- Presses a PTFE packing ring around a valve stem so that air can't leak into a vacuum, and keeps the stem from coming out. It must be possible to tighten it later, as the packing wears.
- Datum: top face of the valve's neck, 11 mm in diameter. The neck is tapped M9 x 0.75, 3.8 mm deep.
- The packing is 8.25 mm outside, 6 mm inside and 1.5 mm thick. Uncompressed, its top lies 3.3 mm below the datum.
- The stem is 6 mm in diameter and turns through 90° or 180°. The packing lies on its 8 mm collar, whose top is 4.8 mm below the datum.
- A flat lever sweeps round 1.5 mm above the datum.
- If 100 N is pressed on the lever's tip, the stem tilts and bears sideways on the gland with roughly 830 N.
- Surroundings: resin vapour, -20 to +60 °C.
- Two per product make 40,000 a year.

Only 1.5 mm is free between neck and lever, so the gland has to be a short threaded sleeve with its spanner grip almost flush. C360 brass bar is turned and threaded, and the hexagon is milled.

The hexagon is 8 mm across flats and stands 1.3 mm above the neck, 0.2 mm clear of the lever. Its corners stay within the 9 mm thread diameter, and the thread runs 0.3 mm on into them. A wider head would land on the neck and end the adjustment; this one can follow the packing down, though only by that 0.3 mm.

The lower end is reduced to 8 mm, so it presses the packing without touching the neck's thread. At its set height it compresses the ring by 0.04 mm.

The 6.1 mm bore leaves the stem 0.1 mm to turn in, yet supports it close under the lever. Spread over the 4.64 mm length, 830 N is 830 ÷ (6 × 4.64) = 30 MPa; the upper edge sees more.

CAD program (build123d, mm):

```python
"""Gland. The origin is on the stem's axis, 14.5 below the top face of the neck; +y points up to the lever."""

from build123d import *

NECK_D, NECK_Y = 11, 14.5
COLLAR_Y = (9, 9.7)
PACKING_T = 1.5
PACKING_NIP = 0.04
GLAND_D = 9
GLAND_BORE = 6.1
GLAND_Y, GLAND_AF = (COLLAR_Y[1] + PACKING_T - PACKING_NIP, 15.8), 8
GLAND = [(GLAND_D - 1, GLAND_Y[0]), (GLAND_D - 1, GLAND_Y[0] + 0.5), (GLAND_D, GLAND_Y[0] + 1), (GLAND_D, GLAND_Y[1])]


def turned(outline, axis=Axis.Z, mode=Mode.ADD, blends=(), radius=1):
    """Revolves an outline, closed to its axis, into the part being built; blends are the corners to round."""
    plane = Plane.YX if axis == Axis.X else Plane.XY if axis == Axis.Y else Plane.XZ
    ends = [(0, at) for d, at in (outline[-1], outline[0]) if d]
    with BuildSketch(plane) as half:
        Polygon(*[(d / 2, at) for d, at in outline], *ends, align=None)
        for d, at in blends:
            fillet(half.vertices().sort_by_distance((d / 2, at))[0], radius)
    revolve(half.sketch, axis, mode=mode)


with BuildPart() as gland:
    turned(GLAND, Axis.Y)
    turned([(GLAND_BORE, y) for y in GLAND_Y], Axis.Y, Mode.SUBTRACT)
    with BuildSketch(Plane.XZ.offset(-GLAND_Y[1])):
        Circle(NECK_D / 2)
        RegularPolygon(GLAND_AF / 2, 6, major_radius=False, mode=Mode.SUBTRACT)
    extrude(amount=GLAND_Y[1] - NECK_Y, mode=Mode.SUBTRACT)

result = gland.part
```
